A felt gear wheel, soaked with oil, runs along a gear rack and keeps it lubricated. It turns at up to 500 rpm under a carriage plate and needs a fixed axle. The wheel has a 12 mm bore and is 25 mm wide. The plate is 15 mm thick, and an M5 screw comes down through it with its head sunk, so 7 mm of plate is clamped. Below the plate's underside there are 33.5 mm to the beam, and the rack's tooth tips are 17 mm from the axle's centre. The load is only the felt's light pressure. Sixty are needed each year.

With one screw from above, the axle can hang from the plate and carry the wheel on a flange at its lower end. Everything is round and on one centre line, so it is turned, tapped and parted from free-cutting bar in one chucking. Blackening is enough on a part that lives in oil.

- **Journal:** 11.9 mm, which gives the felt 0.1 mm of play.
- **Length:** 28 mm in all. Less the 2.5 mm flange, 25.5 mm is left for the 25 mm wheel, so tightening the screw does not pinch it. The beam is still 5.5 mm away.
- **Flange:** 22 mm across holds the felt up, and its 11 mm radius stays 6 mm clear of the rack.
- **Thread:** M5, 12 mm deep. A 16 mm screw through 7 mm of plate uses 9 mm of it. The drill goes 3 mm further for the tap.

The model, in CadQuery:

```python
"""Oiler axle, as it hangs: z = 0 is the flange's lower face, and the plate's underside lies at z = AXLE_L."""

import cadquery as cq

TAP_DRILL = {2.5: 2.05, 3: 2.5, 4: 3.3, 5: 4.2, 6: 5, 8: 6.8, 10: 8.5, 12: 10.2}
CORE_DEEPER = 3  # a blind thread's drill goes so much further
EDGE_BREAK = 0.5
AXLE_D, AXLE_L, AXLE_FLANGE_D, AXLE_FLANGE_T, AXLE_PLAY, AXLE_THREAD = 12, 28, 22, 2.5, 0.1, 12

d = AXLE_D - AXLE_PLAY
axle = (
    cq.Workplane("XY")
    .circle(AXLE_FLANGE_D / 2)
    .extrude(AXLE_FLANGE_T)
    .faces(">Z")
    .workplane()
    .circle(d / 2)
    .extrude(AXLE_L - AXLE_FLANGE_T)
    .faces(">Z")
    .edges()
    .chamfer(EDGE_BREAK)
    .faces(">Z")
    .workplane()
    .cboreHole(TAP_DRILL[5], 5, AXLE_THREAD, AXLE_THREAD + CORE_DEEPER)
)

result = axle
```
